Two hollow aluminium rails of a solar rack meet end to end with a 4 mm gap. Please design the insert that joins them.

Datum: middle of the gap, at the level of the rails' underside. The room inside runs from 2.5 to 65.2 mm up. It is 42.5 mm wide at the bottom and narrows by 4 degrees a side to 33.8 at the top. Each rail has two 7 mm holes for ST6.3 x 19 tapping screws, 32 mm up. Seen from the gap toward either rail, the one on the left wall is 50 mm from that rail's end and the one on the right wall 100 mm.

A full row of modules hardly bends the joint, but a half-filled one does: allow 320 N m, with about 1.2 kN of shear. It is pushed in by hand on site, in all weathers. 16,000 a year.

An insert that follows the rail's tapered room carries bending by contact; the screws hold it in place and bond it to the rails. It is a hollow 6061-T6 extrusion, sawn to 260 mm, drilled, tumbled and anodised.

Each rail takes 128 mm of it. The 320 N m then becomes a couple of about 2.5 kN at the ends of the overlap, and bends the insert to about 35 MPa. The outer screws, at 100 mm, still have 28 mm of metal beyond them.

Two extrusions that slide together need room for their tolerances: 0.3 mm on each side. The insert rests on the rail's floor, so the vertical play, 0.6 mm, is all above it.

The walls are 3 mm, more than one and a half turns of the screw's 1.8 mm pitch. Four 5.4 mm pilots line up with the rails' holes. The screws cut their own thread, which saves tapping.

The model, in build123d:

```python
"""Splice."""

from math import radians, tan
from build123d import *

PROFILE_PLAY = 0.3  # a side, where one extrusion slides in another
CHANNEL_H = 23
RAIL_H = 90
RAIL_FOOT_W = 46
RAIL_TAPER = 4
RAIL_SOLE_T, RAIL_WALL, RAIL_FLOOR = 3.5, 1.8, 2.5
RAIL_GAP = 4  # between the two lengths of a run
SPLICE_L, SPLICE_WALL = 260, 3
SPLICE_SCREWS, SPLICE_SCREW_H = ((1, 50), (-1, 100)), 32  # wall and distance from the rail's end
SCREW_PILOT = 5.4


def both_halves(half):
    """A symmetric outline from its right half, which runs upward."""
    return [*half, *((-u, *rest) for u, *rest in reversed(half))]


def rail_side(z, inset=0):
    """Half the rail's width at height z, less inset."""
    return RAIL_FOOT_W / 2 - (z - RAIL_SOLE_T) * tan(radians(RAIL_TAPER)) - inset


def rail_room(inset, z0, z1, radius):
    return both_halves([(rail_side(z, inset), z, radius) for z in (z0, z1)])


RAIL_ROOF = RAIL_H - CHANNEL_H - RAIL_WALL
SPLICE_TOP = RAIL_ROOF - 2 * PROFILE_PLAY  # it lies on the rail's floor, so all its play is above
SPLICE_SECTION = rail_room(RAIL_WALL + PROFILE_PLAY, RAIL_FLOOR, SPLICE_TOP, 2)
SPLICE_VOID = rail_room(RAIL_WALL + PROFILE_PLAY + SPLICE_WALL, RAIL_FLOOR + SPLICE_WALL, SPLICE_TOP - SPLICE_WALL, 1)


def profile(length, outline, *voids):
    """The end face of an extrusion that lies along x, centred on the origin."""
    with BuildSketch(Plane.YZ.offset(-length / 2)) as face:
        for corners in (outline, *voids):
            Polygon(*[c[:2] for c in corners], align=None, mode=Mode.ADD if corners is outline else Mode.SUBTRACT)
            for u, v, radius in (c for c in corners if len(c) == 3):
                fillet(face.vertices().sort_by_distance((u, v, 0))[0], radius)
    return face.sketch


def on_rail_wall(x, wall):
    """A splice screw's place on the sloping wall at +y (1) or -y (-1), with z pointing out."""
    return Pos(x, wall * rail_side(SPLICE_SCREW_H), SPLICE_SCREW_H) * Rot(-wall * (90 - RAIL_TAPER), 0, 0)


SCREWS_IN_RAIL = [on_rail_wall(from_end, wall) for wall, from_end in SPLICE_SCREWS]
RAILS_ON_SPLICE = [Rot(0, 0, turn) * Pos(RAIL_GAP / 2, 0, 0) for turn in (180, 0)]
SCREWS_IN_SPLICE = [end * screw for end in RAILS_ON_SPLICE for screw in SCREWS_IN_RAIL]

with BuildPart() as splice:
    extrude(profile(SPLICE_L, SPLICE_SECTION, SPLICE_VOID), SPLICE_L, dir=(1, 0, 0))
    with Locations(*SCREWS_IN_SPLICE):
        Hole(SCREW_PILOT / 2, 3 * SPLICE_WALL)

result = splice.part
```
